This is the large front cover of a driverless warehouse truck, over its drive. It comes off for service, so it needs a hold for the hands. Sixty a year; the shape may change after the first ten.

Positions are forward from the front edges of the steel flanks, and up from the floor. The flanks' outsides are 800 mm apart.
- A bumper skirt lies below. Its edge runs from 55 / 25 up to 70 / 195 and 285 / 230 mm, then across the front 278 mm high. It reaches 473 mm forward; the cover may not pass it.
- Above, from 60 mm forward, a light strip and stop keys need the cover to end at 1,093 mm. Behind that it runs up to the deck's rim, 1,158 mm high at the flanks and falling 3 degrees forward.
- Inside, a frame about 1,040 mm high reaches 397 mm forward at the middle and is about 740 mm wide at 208 mm.
- A steel strip 3 mm thick lies against the inside of each flank, which is 8 mm thick. It stands 73 mm forward, from 465 to 900 mm up.
- Four blocks cemented inside the cover hold it: the lower two drop onto pegs in the floor plate, the upper two are screwed to the frame.
- Visible gaps: 3 mm, but 1 mm under the deck's rim.
- People lean on it with 300 N.

At 60 a year, with changes likely, an injection mould this large can't be paid back. I thermoform the cover from ABS over one mould and rout its edges, so a changed edge needs only a new trimming path.

The wall is 4 mm. The front is bowed and the corners are wide, which stiffens the sheet and lets it draw evenly; the 300 N is still to be tested on a formed cover. The sides close in by 2 degrees toward the nose, so the part leaves its mould. It is about 470 mm deep and stays behind the skirt's front.

The trimmed edge follows the skirt at 3 mm, with a narrow leg down each side to 25 mm above the floor. At the top it stops at 1,093 mm for the light strip, and behind the stop keys it rises to 1 mm under the deck's rim.

A hand hole in each side, 120 mm long and 35 mm high, takes four fingers under its upper edge. It starts 125 mm forward, well ahead of the steel strip. A recess at the rear edge would lie over the strip, which leaves only 3 mm behind the sheet, and 1.5 mm at the strip's front edge.

The hole's top is 700 mm up. The legs must rise 253 mm to clear the skirt, which brings it to 953 mm and leaves some 80 mm under the frame for the fingertips, which curl up behind the sheet. From a much higher hole, the lift would drive them into the frame. Left open, the holes would let a hand in to the drive: for a slot of this size ISO 13857 asks for 850 mm to moving parts, and the nearest are less than 500 mm away. Each hole therefore needs a closed ABS pocket cemented behind it, 45 mm deep and reaching 60 mm above the hole. Lifted, its top comes to 1,013 mm, still under the frame. The pockets are parts of their own and not in this model; without them the truck must not run.

The model, in build123d:

```python
"""Nose cover. x points forward, and the flanks' front edges are at x = 1035; z is the height above the floor."""

import functools
import math
from build123d import *

HALF = 400  # half the width
GROUND = 25  # ground clearance
SEAM = 3  # gap between covers
WALL = 4  # formed ABS
DRAFT = 2  # the nose's sides close in by this angle
NOSE_BACK = 1038
NOSE_TOP = 1093
NOSE_ROWS = [(0, 1504, 2200, 125), (550, 1506, 1150, 175), (1200, 1480, 680, 235)]  # height, nose x, bow radius, corner radius
GRIP_X, GRIP_Z = (1160, 1280), (665, 700)  # hand holes, ahead of the steel strips; the fingers stay under the frame while the cover is lifted over the skirt
SKIRT_BACK = 1320
SKIRT_TOP = 278
SKIRT_SEAM = [(SKIRT_BACK, 230), (1105, 195, 35), (1090, GROUND)]  # the skirt's edge along the side
KEY_X = (1098, 1204)
DECK_BACK = 908
DECK_Z = 1165
DECK_SLOPE = 3


def outline(*corners):
    """A sketch through corners (u, v), or (u, v, radius) where one is rounded."""
    with BuildSketch() as sketch:
        Polygon(*[c[:2] for c in corners], align=None)
        for u, v, radius in (c for c in corners if len(c) == 3):
            fillet(sketch.vertices().sort_by_distance((u, v, 0))[0], radius)
    return sketch.sketch


def side_cut(*corners):
    """Feature: an outline (x, z) cut right across the vehicle."""
    extrude(Plane.XZ * outline(*corners), 2 * HALF, both=True, mode=Mode.SUBTRACT)


def bow_corner(nose, bow, corner, half, start):
    """Centre of the corner arc that joins a drafted side to the bow, and the angle at which it meets the bow."""
    out = Vector(math.sin(math.radians(DRAFT)), math.cos(math.radians(DRAFT)))
    along, first, middle = Vector(out.Y, -out.X), Vector(start, half) - out * corner, Vector(nose - bow, 0)
    centre = first + along * (math.sqrt((bow - corner) ** 2 - (first - middle).dot(out) ** 2) - (first - middle).dot(along))
    return centre, math.degrees(math.atan2(centre.Y, centre.X - middle.X))


def bow_plan(z, nose, bow, corner, half=HALF, inset=0, start=NOSE_BACK, back=NOSE_BACK):
    """A level section of a cover: two drafted sides, two corners and the bow between them."""
    centre, angle = bow_corner(nose, bow, corner, half, start)
    a, m, b = [centre + Vector(corner - inset, 0).rotate(Axis.Z, turn) for turn in (90 - DRAFT, (90 - DRAFT + angle) / 2, angle)]
    left = [Vector(p.X, p.Y, z) for p in (Vector(back, a.Y + (a.X - back) * math.tan(math.radians(DRAFT))), a, m, b)]
    right = [Vector(p.X, -p.Y, z) for p in left]
    return Face(Wire([Edge.make_line(*right[:2]), Edge.make_three_point_arc(*right[1:]), Edge.make_three_point_arc(right[3], (nose - inset, 0, z), left[3]),
                      Edge.make_three_point_arc(*left[:0:-1]), Edge.make_line(left[1], left[0]), Edge.make_line(left[0], right[0])]))


def deck_height(x):
    return DECK_Z - (x - DECK_BACK) * math.tan(math.radians(DECK_SLOPE))


@functools.cache
def nose_body(inset=0, back=NOSE_BACK):
    with BuildPart() as body:
        loft([bow_plan(*row, inset=inset, back=back) for row in NOSE_ROWS])
    return body.part


def nose_trims():
    """What is routed off the nose cover, seen from the side: skirt, grip, light band and stop key."""
    (x0, z0), (x1, z1, radius), (x2, _) = SKIRT_SEAM
    far, behind = NOSE_ROWS[1][1] + 50, NOSE_BACK - 50
    return [[(far, -50), (far, SKIRT_TOP + SEAM), (x0 - SEAM, SKIRT_TOP + SEAM, 8), (x0 - SEAM, z0 + SEAM), (x1 - SEAM, z1 + SEAM, radius + SEAM), (x2 - SEAM, GROUND), (behind, GROUND), (behind, -50)],
            [(GRIP_X[0], GRIP_Z[0], 15), (GRIP_X[1], GRIP_Z[0], 15), (GRIP_X[1], GRIP_Z[1], 15), (GRIP_X[0], GRIP_Z[1], 15)],
            [(far, NOSE_TOP), (far, 1300), (behind, 1300), (behind, deck_height(behind) - 1), (KEY_X[0] - SEAM, deck_height(KEY_X[0] - SEAM) - 1), (KEY_X[0] - SEAM, NOSE_TOP, 38)]]


with BuildPart() as cover:
    add(nose_body())
    add(nose_body(WALL, NOSE_BACK - 10), mode=Mode.SUBTRACT)
    for corners in nose_trims():
        side_cut(*corners)

result = cover.part
```
